The battery of a petrol helicopter lies on a 2 mm aluminium floor that shakes with the engine. It needs something soft beneath it.

- Battery: soft pack, 46 mm wide, 138 mm long, 25 mm high, 290 g.
- Two straps, 16 mm wide, go round the battery and through slots in the floor right beside it. They are pulled tight by hand.
- The floor has lightening windows under the pack, with cut edges.
- Crossbars on the floor leave 178 mm lengthwise. The pack is lifted over one of them whenever it is changed, and what lies beneath should stay in place.
- Hardest landing: 3 g.
- 30 a year.

A plain foam cushion does the job: it keeps the pack off the windows' edges and takes up the shaking. It is laser-cut from 3 mm sheet and glued to the floor, so it stays when the battery is lifted out.

It has the battery's full length, 138 mm, but is 44 mm wide, 2 mm less than the pack. The straps then run straight down the battery's sides into their slots and don't catch the foam.

At 3 g the pack presses with 0.29 × 9.81 × 3 = 8.5 N on about 6,000 mm², or 1.4 kPa, and under 3 kPa even where windows leave only half of the foam supported. The straps' pull is the larger load, and 3 mm of foam keeps them tight as it settles. The corners have a 6 mm radius, so they don't peel when the pack is dragged over them.

The part in FreeCAD (millimetres):

```python
"""Battery pad."""

import FreeCAD as App
import Part
from FreeCAD import Vector

BATTERY = (46, 138, 25)
BATTERY_PAD = 3

width, length, radius = BATTERY[0] - 2, BATTERY[1], 6

cushion = Part.makeBox(width, length, BATTERY_PAD, Vector(-width / 2, -length / 2, 0))
corners = [e for e in cushion.Edges if e.BoundBox.ZLength > BATTERY_PAD / 2]
cushion = cushion.makeFillet(radius, corners)

result = cushion
Part.show(result)
```
